- Job: carries the alternating flux of a feeder magnet to a flat steel armature, 0.4 to 0.6 mm in front of it.
- Datum: the centre of the pole faces. Distances run back from their plane.
- Armature: 70 mm wide, 40 mm high, centred on the datum.
- Coil: on a former with a 20.5 x 30.8 mm (high) bore, 38.1 mm wide outside, from 2 to 31 mm back. Peak flux 0.78 mWb at 60 Hz.
- Foot: a steel upright 53 mm wide, flat against the core's back at 41 mm, from 22 mm below the datum to 9.75 mm above. It is joined to the core at its two ends.
- Earth: an M4 screw must clamp a lug on the top, behind the coil.
- Load: 650 N forwards on the poles, 120 times a second.
- Room: 65 mm wide inside a resin casing.
- 3,000 a year.

Alternating flux calls for thin sheets: about 58 of 0.5 mm electrical steel, stacked to 30 mm and welded. That is 174,000 sheets a year, enough for a stamping die.

The centre leg is 20 mm wide, which leaves 0.25 mm a side in the former. 0.78 mWb over 20 x 30 mm is 1.30 T. Each outer leg and the yoke carry half the flux, so they are 10 mm wide. The two windows are 10 mm wide and 31 mm deep, and clear the coil by 0.95 mm at each outer leg.

The yoke's rear corners are chamfered by 5 mm. The flat back then ends 25 mm from the middle, and the foot's ends at 26.5 mm overhang it by 1.5 mm: a groove for the weld.

The 4.5 mm earth hole is in the middle of the yoke, 36 mm back, where the flux parts to either side.

CAD program (OpenSCAD, mm):

```openscad
// Core. The welded stack at its finished size; a stock above 0 adds that much on its poles for grinding.
// X runs back from the pole faces and Z up from the stack's underside, 15 mm below the brief's datum.

$fn = 96;

LEG = 10;  // outer leg and window; the centre leg is twice as wide
CORE_W = 6 * LEG;
CORE_D = 41;
WINDOW_D = 31;
WELD_CHAMFER = 5;  // on the yoke's corners; it leaves a groove under each end of the bracket's upright
STACK = 30;
EARTH_X = WINDOW_D + LEG / 2;
EARTH_HOLE = 4.5;
stock = 0;
eps = 0.01;

module sheet() {
    difference() {
        polygon([
            [-stock, -CORE_W / 2],
            [CORE_D - WELD_CHAMFER, -CORE_W / 2],
            [CORE_D, -CORE_W / 2 + WELD_CHAMFER],
            [CORE_D, CORE_W / 2 - WELD_CHAMFER],
            [CORE_D - WELD_CHAMFER, CORE_W / 2],
            [-stock, CORE_W / 2]
        ]);
        for (y = [-1.5 * LEG, 1.5 * LEG])
            translate([-stock - eps, y - LEG / 2])
                square([WINDOW_D + stock + eps, LEG]);
    }
}

module core() {
    difference() {
        linear_extrude(STACK) sheet();
        translate([EARTH_X, 0, -eps])
            cylinder(d = EARTH_HOLE, h = STACK + 2 * eps);
    }
}

core();
```
